The two flat ends of a chiller's cold tank need covering against sweating and heat; the liquid can be at -10 °C in a room at 25 °C. The other faces already carry a wrapped jacket, and each end, jacket edge included, is 342 mm long and 134 mm high, with its upper front corner cut at 45° from 30.3 mm above the bottom to 103.7 mm along the top, and all corners rounded to 16 mm. On one side a sealing strip along the shelf leaves 10 mm beside the tank, on the other there are 18 mm. Nothing loads the covers, and with two in each unit 4,000 a year are required.

Closed-cell foam is the choice because moist air cannot creep through it to the cold wall. A flat piece with one outline is cut from sheet with a steel-rule die, which is cheap at 4,000 a year.

The outline follows the tank's end out to the outside of the jacket. The pad therefore covers the jacket's cut edge as well, and no cold seam is left open at the corner. Being flat and plain on both faces, one shape serves both ends.

It is 6 mm thick and leaves 4 mm beside the sealing strip. With 0.036 W/m K for the foam and 8 W/m² K to the air, the outer face comes to 25 - 35 x 0.125 / (0.125 + 0.167) = 10 °C. It stays dry up to about 39 % humidity and will sweat above that. This misses the brief, as rooms often stand at 50 %. Thicker foam would do better, but 10 mm would already touch the strip. So a second layer of the same sheet must be glued over each pad, cut 12 mm shorter at the bottom to pass above the strip, which is 10 mm high; the wall behind the strip is 16 mm from the tank and leaves room for 12 mm of foam. The outer face then comes to 25 - 35 x 0.125 / (0.125 + 0.333) = 15 °C and stays dry up to about 55 %. The lowest 12 mm remain single and can still sweat.

CAD program (CadQuery, mm):

```python
"""Tank pad, lying flat. X runs back from the cabinet's front and Y up from the floor, so the outline starts at X 76, Y 400."""

from math import sqrt
import cadquery as cq

SHELF_Z = 400
LIP_Y = 9
SLOPE_Z = 475
NECK_DEEP = 85
TANK_Y = (82, 412)
TANK_Z = (SHELF_Z + 6, 528)
TANK_R = 10
FOAM = 6


def tank_outline(inset=0):
    """Seen from the side; the front slopes at 45 degrees, square to the tank's filler neck."""
    (y0, y1), (z0, z1) = [(a + inset, b - inset) for a, b in (TANK_Y, TANK_Z)]
    rise = SLOPE_Z - LIP_Y - (NECK_DEEP + inset) * sqrt(2)
    return [(y0, z0), (y0, y0 + rise), (z1 - rise, z1), (y1, z1), (y1, z0)]


pad = (
    cq.Workplane("XY")
    .polyline(tank_outline(-FOAM))
    .close()
    .extrude(FOAM)
    .edges("|Z")
    .fillet(TANK_R + FOAM)
)

result = pad
```
